A lever in a humidity switch must be kept against its cam by a spring of its own. Band and friction turn it away with 12 N mm; above 25 N mm the spring would no longer protect the band when the air is very dry. Aim for the middle.

Coordinates start at the lever's pivot, heights at its underside. The pivot post is 2.5 mm in diameter. The lever is a channel with 5.6 mm clear between its cheeks and a web whose outer face is at Y -5.5. The web has a 1.2 mm hole at X 4.8, height 3.9. The fixed side is a smooth round skirt, 6 mm in diameter, centred at (7.7, 2.1) and reachable up to height 1.8; it turns with the dial. The lever must be driven anticlockwise. Movement in service is under 5 degrees, at 0 to 60 C, in damp air. 50,000 a year.

There is a post to sit on and little room beside it, so I use a torsion spring coiled round the post. Damp air asks for stainless spring wire.

With 0.6 mm wire, a mean diameter of 4 mm and 4.8 turns the rate is about 115 N mm per turn. Wound 60 degrees short of its fitted position, the spring gives about 20 N mm. Five degrees more adds under 2 N mm, so the torque stays in the window. The wire's bending stress is 32 x 20 / (π x 0.6³) = 940 MPa, roughly half of what hard spring wire breaks at.

The coils are left-hand and rise 0.65 mm a turn. That brings the long leg out at height 0.8, where it lies on the skirt, and the second leg at 3.9, level with the hole in the web. The long leg is 12 mm and passes well beyond its contact point. The other is 9 mm and goes through the web.

The part in CadQuery (millimetres):

```python
"""Follower spring. A left-hand torsion spring; the long leg points along +x.

Drawn as fitted, 60 degrees tighter than it is wound. The origin is on the coil's axis, level with the long leg:
at (-0.45, 0.04) from the lever's pivot and 0.8 above its underside. On the lever the part is turned 53 degrees anticlockwise.
"""

from math import asin, atan2, cos, degrees, radians, sin
import cadquery as cq

PLAY = 0.2
DIAL = cq.Vector(0, 15)
SKIRT_D = 6
PIVOT_D = 2.7
SET_PIVOT = cq.Vector(8, 15)
SET_ANGLE = 165
WIRE = 0.6
COIL_R = 2
COIL_PITCH = 0.65
COILS = 5
LEG_L = 12
TANG_ANGLE = 300
TANG_L = 9
COIL_LEAN = 175


def polar(r, angle):
    return cq.Vector(r * cos(radians(angle)), r * sin(radians(angle)), 0)


ARM = DIAL - SET_PIVOT
CAM = polar(ARM.Length, degrees(atan2(ARM.y, ARM.x)) - SET_ANGLE)
COIL = polar(COIL_R - (WIRE + PIVOT_D - PLAY) / 2, COIL_LEAN)
LEG_ANGLE = degrees(atan2((CAM - COIL).y, (CAM - COIL).x) + asin((COIL_R + (SKIRT_D + WIRE) / 2) / (CAM - COIL).Length))  # the long leg lies on the cam shaft's skirt
COIL_TURN = round(360 * COILS + 180 + LEG_ANGLE - TANG_ANGLE, 1)

helix = cq.Wire.makeHelix(COIL_PITCH, COIL_PITCH * COIL_TURN / 360, COIL_R, lefthand=True)
coil = helix.rotate(cq.Vector(0, 0, 0), cq.Vector(0, 0, 1), -90).Edges()[0]
start, end = coil.startPoint(), coil.endPoint()
path = cq.Wire.assembleEdges(
    [
        cq.Edge.makeLine(cq.Vector(LEG_L, -COIL_R, 0), start),
        coil,
        cq.Edge.makeLine(end, end + polar(TANG_L, 180 - COIL_TURN)),
    ]
)

spring = (
    cq.Workplane("YZ", origin=(LEG_L, -COIL_R, 0))
    .circle(WIRE / 2)
    .sweep(path, transition="transformed")
)

result = spring
```
